To keep a 12 x 28 x 8 mm ball bearing in the plate of a robot's levelling crank, 300 of these are needed a year. The plate has a recess 44.4 across and 2.5 deep, open along part of its edge, with the bearing's outer ring level with its floor and five M3 threads on a 35 circle; inside turns a washer 18 across with a bolt's head on it. The part should end flush with the plate's face, and it only has to resist light side forces.

A flat ring does this. It is 2.5 mm thick, flush with the plate, with countersunk M3 screws; a 6 mm countersink leaves over 1 mm of full metal below it, where an M4 head would leave 0.75.

The bore is 26. It covers the edge of the 28 mm outer ring by 1 mm all round, stays off the bearing's seal, and leaves 4 mm round the turning washer.

The outside is 43.5, nearly 0.5 mm smaller than the recess on each side. The screws place the ring, and it needs no fit because the bearing is centred by its own seat.

It is turned from 6061 bar and drilled, like any washer of this size, and needs no tool of its own.

CAD program (build123d, mm):

```python
"""Crank ring."""

from math import cos, radians, sin
from build123d import *

def polar(radius, angle, centre=(0, 0)):
    return centre[0] + radius * cos(radians(angle)), centre[1] + radius * sin(radians(angle))


def circle_of(count, radius, start=0, centre=(0, 0)):
    return [polar(radius, start + 360 * k / count, centre) for k in range(count)]


CLEAR = {3: 3.4, 4: 4.5, 5: 5.5, 6: 6.6, 12: 13}
CRANK_RING_D, CRANK_RING_BORE, CRANK_RING_T, CRANK_SINK_D = 43.5, 26, 2.5, 6
CRANK_RING_HOLES = circle_of(5, 17.5, 103)
DOWN = (Align.CENTER, Align.CENTER, Align.MAX)


def hole(diameter, depth):
    Cylinder(diameter / 2, depth, align=DOWN, mode=Mode.SUBTRACT)


def face_at(z, side=1):
    """A face that looks along +z or -z. One that looks along -z has its y reversed."""
    return Plane((0, 0, z), x_dir=(1, 0, 0), z_dir=(0, 0, side))


diameter = CRANK_RING_D
bore = CRANK_RING_BORE
thickness = CRANK_RING_T
holes = CRANK_RING_HOLES
size = 3
sink = CRANK_SINK_D
recess = None

with BuildPart() as ring:
    Cylinder(diameter / 2, thickness, align=DOWN)
    Hole(bore / 2)
    chamfer(ring.edges().filter_by(GeomType.CIRCLE).group_by(Axis.Z)[-1], 0.3)
    with Locations(*holes):
        CounterSinkHole(CLEAR[size] / 2, sink / 2, counter_sink_angle=90)
    if recess:
        with Locations(face_at(-thickness, -1)):
            hole(*recess)

result = ring.part
```
